A toothed belt is tensioned by sliding its idler's M12 cross bolt along slots in two steel lugs. On each lug's outer face we need a fixed abutment for an M8 x 55 screw that pushes the bolt's head or nut away. Taking the bolt's centre as datum, the lug runs 54 mm past it, is 48 mm high and 9.5 mm thick. Head and nut both fill the space from 2.5 to 13.3 mm off the lug's face, and the screw's tip meets them 9 mm from the centre. The push is 1.4 kN per screw. There are four such places on a machine. A fifth abutment, on a flat steel base, pushes the 9.5 mm thick edge of a motor bracket in the same way. That makes 150 a year.

A piece of 15.875 mm square bar puts a central thread 7.9 mm off whatever face it is welded to. That is close to the middle of the bolt's head and nut, and it also lands on the edge of the 9.5 mm bracket, so one block serves all five places.

S235 welds directly to the lugs. The bar is sawn 32 mm long, which fits the 48 mm lug and leaves 8 mm at each end for a weld across the sawn end. The long sides stay unwelded: a 3 mm throat has 4.2 mm legs, and the thread opens there only 3.9 mm above the lug. Across the ends, 1,400 N over 2 x 15.9 x 3 mm² is about 15 MPa in shear. The push acts 7.9 mm above the lug, and its tilt adds 1,400 x 7.9/(2 x 3 x 15.9²/6) = 44 MPa, which is still low for S235.

The M8 thread goes right through, giving 15.9 mm of engagement, twice the screw's diameter. The screw itself sees 1,400/36.6 = 38 MPa. Saw, drill and tap are the only steps before welding and paint.

The part in FreeCAD (millimetres):

```python
"""Jack block.

The origin is the block's middle; on a lug it lies 40 mm past the bolt's centre and 7.9 mm off the lug's face.
x runs along the thread, away from the bolt, and z along the bar.
"""

import FreeCAD as App
import Part
from FreeCAD import Vector

EX = Vector(1, 0, 0)
JACK_BAR = 15.875
JACK_BAR_L = 32

bar = Part.makeBox(JACK_BAR, JACK_BAR, JACK_BAR_L, Vector(-JACK_BAR / 2, -JACK_BAR / 2, -JACK_BAR_L / 2))
bore = Part.makeCylinder(8 / 2, JACK_BAR, Vector(-JACK_BAR / 2, 0, 0), EX)

result = bar.cut(bore)
Part.show(result)
```
